A camera on a welding robot's tool has three thin cables, tied in a 10 mm bundle, that hang back to the forearm in a loop about 1 m long. This piece holds the loop away from the turning wrist. Around the tool's axis, two M5 screws of the camera's mounting plate lie 68 mm out at −48° and −64°, and the piece goes under their heads on the plate's flat back. The bundle should be tied about 210 mm out at −70°. Allow for a pull of 20 N from the swinging loop, in any direction. It sits close to the arc, in spatter. We need 800 a year.

It shares two screws that are there anyway, so it needs no fixings of its own and can't swivel. A flat finger does the job, cut by laser with no bends.

From round lobes of 8 mm radius at the screws it tapers to an end 14 mm wide, 212 mm out, and the cable tie goes round it 4 mm short of that. I take it 6 mm thick: 20 N at a lever of 141 mm is 2.8 N m, about 16 MPa at the root, and the end gives by only a quarter of a millimetre. A thin strip would whip each time the wrist reverses.

The finger narrows toward its tip, so on plain edges an outward pull could slide the tie off and let the loop into the wrist. Each long edge therefore has a notch 6 mm wide and at least 2 mm deep, 208 mm out, for a tie up to 4.8 mm wide. The laser cuts them with the outline, and the 10 mm left between them is ample so near the load.

Stainless 304 needs no paint, which spatter would burn off. The two 5.5 mm holes are drilled in a jig, and the piece is tumbled so its edges don't cut the cables.

The part in OpenSCAD (millimetres):

```openscad
// Cable stay. z runs along the tool's axis toward the torch, and the plate's back is at z = -2.

$fn = 96;

function polar(radius, angle, centre = [0, 0]) = centre + radius * [cos(angle), sin(angle)];

// The angle at which b lies, seen from a.
function bearing_of(a, b) = atan2(b[1] - a[1], b[0] - a[0]);

CLEARANCE = 5.5;  // for M5 screws
TOOL_PILOT = 2;
STAY_T = 6;
STAY_X = -TOOL_PILOT - STAY_T;
SENSOR_SPOTS = [for (a = [-48, -64]) polar(68, a)];
SENSOR_R = 8;
STAY_END = polar(212, -70);
STAY_END_R = 7;
STAY_WAY = bearing_of(STAY_END, polar(68, -56));  // along the finger's middle, from its end to between the screws
TIE_W = 6;  // width of the notches for the cable tie
TIE_NECK = 10;  // what they leave between them

module outline() {
    hull() {
        for (spot = SENSOR_SPOTS)
            translate(spot) circle(SENSOR_R);
        translate(STAY_END) circle(STAY_END_R);
    }
}

module screw_holes() {
    for (spot = SENSOR_SPOTS)
        translate(spot) circle(d = CLEARANCE);
}

// They keep the tie from sliding off the end.
module tie_notches() {
    translate(polar(4, STAY_WAY, STAY_END))
        rotate(STAY_WAY)
            for (s = [-1, 1])
                translate([0, s * TIE_NECK]) square([TIE_W, TIE_NECK], center = true);
}

module cable_stay() {
    translate([0, 0, STAY_X])
        linear_extrude(STAY_T)
            difference() {
                outline();
                screw_holes();
                tie_notches();
            }
}

cable_stay();
```
